Two folding blades turn with a drone motor at up to 4,000 rpm, each pulling outward with up to 1.4 kN. The part to design holds them on the motor's flat top. Heights run from that face. The motor has M4 threads on a 22 mm square and a central head, 15.94 mm across and 3 mm high, that sets the centre. Each blade swings on an upright axis 38 mm from the rotor's; its root is a 22 mm eye, 9 mm thick with a 10.2 mm bore, between two 0.5 mm washers. A cover plate closes the blades from above with M4 screws 22 mm each side of the centre. It has 10.1 mm pockets, 3.6 mm deep, over the pivots, widened to 16.6 mm for the first 1.85 mm, and must leave the roots 0.15 mm of play. 3,600 a year, used in rain.

Everything here depends on position: two pivots at equal radius and a cover at a set height. One piece milled from 7075-T6 in one set-up gives both, and anodising protects it.

The plate is 4 mm thick: a 22 mm wide bar with a 41 mm disc in the middle for the four screws. Its 16 mm bore fits over the motor's centring head.

The 10 mm pivot posts are solid with the plate. The blade pulls 5 mm above the plate, so even without help from the cover the bending is 1,400 × 5 / 98 = 71 MPa. The tips reach over 3 mm into the cover's pockets, past their widened mouths, so the cover supports them too.

Two 8 mm pillars, tapped M4 right through, carry the cover at 14.15 mm: plate 4, washers 1, root 9 and play 0.15. Tightening the cover therefore cannot pinch the blades. They stand 1 mm clear of the round roots.

The model, in build123d:

```python
"""Blade carrier."""

from build123d import *

M4_CLEAR = 4.5
BELL_TOP = 51
SHAFT_HEAD = (16, 3)
BLADE_PIVOT = 38
BLADE_POST_D = 10
ROOT_D, ROOT_T, BLADE_WASHER_T = 22, 9, 0.5
ROOT_PLAY = 0.15                               # over the upper washer, with the cover flat on its spacers
CARRIER_T, CARRIER_DISC, CARRIER_BLEND = 4, 41, 6
CARRIER_SCREW = 11                             # four M4 on a square of 22
COVER_SCREW, SPACER_D = 22, 8
COVER_POCKET = 3.6
BLADE_HALF_STACK = ROOT_T / 2 + BLADE_WASHER_T
BLADE_Z = BELL_TOP + CARRIER_T + BLADE_HALF_STACK
COVER_Z = BLADE_Z + BLADE_HALF_STACK + ROOT_PLAY


def turned(profile, axis=Axis.Z, arc=360):
    """A solid of revolution: (radius, z) points about Z, or (x, radius) points about X."""
    with BuildPart() as solid:
        with BuildSketch(Plane.XZ):
            Polygon(*profile, align=None)
        revolve(axis=axis, revolution_arc=arc)
    return solid.part


def rod(d, z0, z1):
    return turned([(0, z0), (d / 2, z0), (d / 2, z1), (0, z1)])


CARRIER_SCREWS = [(x, y) for x in (-CARRIER_SCREW, CARRIER_SCREW) for y in (-CARRIER_SCREW, CARRIER_SCREW)]


def carrier_plan():
    with BuildSketch() as plan:
        SlotCenterToCenter(2 * BLADE_PIVOT, ROOT_D)
        Circle(CARRIER_DISC / 2)
        fillet([v for v in plan.vertices() if abs(v.X) < BLADE_PIVOT - 1], CARRIER_BLEND)
    return plan.sketch


SPACER_TOP = round(COVER_Z - BELL_TOP, 2)
POST_TIP = round(COVER_Z - BELL_TOP + COVER_POCKET - 0.3, 1)

r = BLADE_POST_D / 2
with BuildPart() as carrier:
    extrude(carrier_plan(), amount=CARRIER_T)
    with Locations((-BLADE_PIVOT, 0), (BLADE_PIVOT, 0)):
        add(turned([(0, CARRIER_T), (r, CARRIER_T), (r, POST_TIP - 0.4), (r - 0.4, POST_TIP), (0, POST_TIP)]))
    with Locations((-COVER_SCREW, 0), (COVER_SCREW, 0)):
        add(rod(SPACER_D, CARRIER_T, SPACER_TOP))
        add(rod(4, 0, SPACER_TOP), mode=Mode.SUBTRACT)
    with Locations(*CARRIER_SCREWS):
        add(rod(M4_CLEAR, 0, CARRIER_T), mode=Mode.SUBTRACT)
    add(rod(SHAFT_HEAD[0], 0, CARRIER_T), mode=Mode.SUBTRACT)

result = carrier.part
```
